This plate joins a cantilever robot to the top of a moulding machine's platen. The robot weighs up to 100 kg with its load, and its centre of mass lies up to 1 m to the right and about 0.2 m in front of the bolts' middle.

It is welded to the open end of a sheet-steel pedestal, whose rim measures 353 x 113.5 mm outside, in 4 mm sheet. Take the rim's left front corner as datum. The bolt pattern's middle lies 170 mm to the right and 57.5 mm back.

The platen has six M16 threads, in three columns 140 mm apart and two rows 70 mm apart, and two 10 mm dowels 280 mm apart on the middle line. The bolts are put in from inside the pedestal. The joint must sit flat and be found again after the robot has been taken off. Sixty a year.

Flatness and hole position decide the process here, because welding pulls a plate out of true. I laser-cut the blank from S235 plate and weld it on; then the face is machined, the bolt holes drilled, the left dowel hole reamed and the right one milled as a slot.

At 364 x 124 mm it overlaps the rim by at least 4.5 mm all round, which gives the outside weld a ledge. It is 20 mm thick. The six holes are 17.5 mm for M16. Two round dowel holes of 10 mm would miss the need to take the robot off and find its place again: an m6 dowel is up to 0.015 mm over 10 mm, and any error in the 280 mm between them jams the flange. So the left hole is 10.02 to 10.04 mm, which leaves the dowel 0.005 to 0.034 mm of play, and the right one is a slot of that width, 12 mm long on the line of the dowels. The left dowel locates the flange, and the right one only squares it.

Between the bolt columns I cut two windows, 86 x 76 mm with 12 mm corners. They take out 2 kg and still leave 18 mm of metal beside every bolt hole. The weight tips the flange about its right and front edges and pulls the farthest bolt with about 1.3 kN, so six M16 have ample reserve.

CAD program (CadQuery, mm):

```python
"""Mounting flange. Its origin is the middle of the face welded to the rim, 177 mm right of the rim's left front corner and 57.5 mm back; z points to the platen."""

import cadquery as cq

CLEARANCE = {3: 3.4, 4: 4.5, 5: 5.5, 6: 6.6, 8: 9, 16: 17.5}
FLANGE_L, FLANGE_D, FLANGE_T = 364, 124, 20
PLATEN_BOLTS, PLATEN_DOWELS, PLATEN_DOWEL_D, PLATEN_SHIFT = (140, 70), 280, 10, -7  # six M16 on the 70 grid of EUROMAP 18, and two dowels
PLATEN_DOWEL_FIT, PLATEN_SLOT_L = 0.03, 12  # hole and slot are 10.02 to 10.04 wide, a slip fit on dowels m6
FLANGE_WINDOW = (86, 76)

windows = (
    cq.Workplane("XY", origin=(PLATEN_SHIFT, 0, 0))
    .pushPoints([(-PLATEN_BOLTS[0] / 2, 0), (PLATEN_BOLTS[0] / 2, 0)])
    .rect(*FLANGE_WINDOW)
    .extrude(FLANGE_T)
    .edges("|Z")
    .fillet(12)
)

result = (
    cq.Workplane("XY")
    .box(FLANGE_L, FLANGE_D, FLANGE_T, centered=(True, True, False))
    .edges("|Z")
    .fillet(4)
    .cut(windows)
    .copyWorkplane(cq.Workplane("XY", origin=(PLATEN_SHIFT, 0, FLANGE_T)))
    .pushPoints([(PLATEN_DOWELS / 2, 0)])  # the right dowel's slot points at the left dowel
    .slot2D(PLATEN_SLOT_L, PLATEN_DOWEL_D + PLATEN_DOWEL_FIT)
    .cutThruAll()
    .rarray(*PLATEN_BOLTS, 3, 2)
    .hole(CLEARANCE[16])
    .pushPoints([(-PLATEN_DOWELS / 2, 0)])  # the left dowel locates the flange
    .hole(PLATEN_DOWEL_D + PLATEN_DOWEL_FIT)
)
```
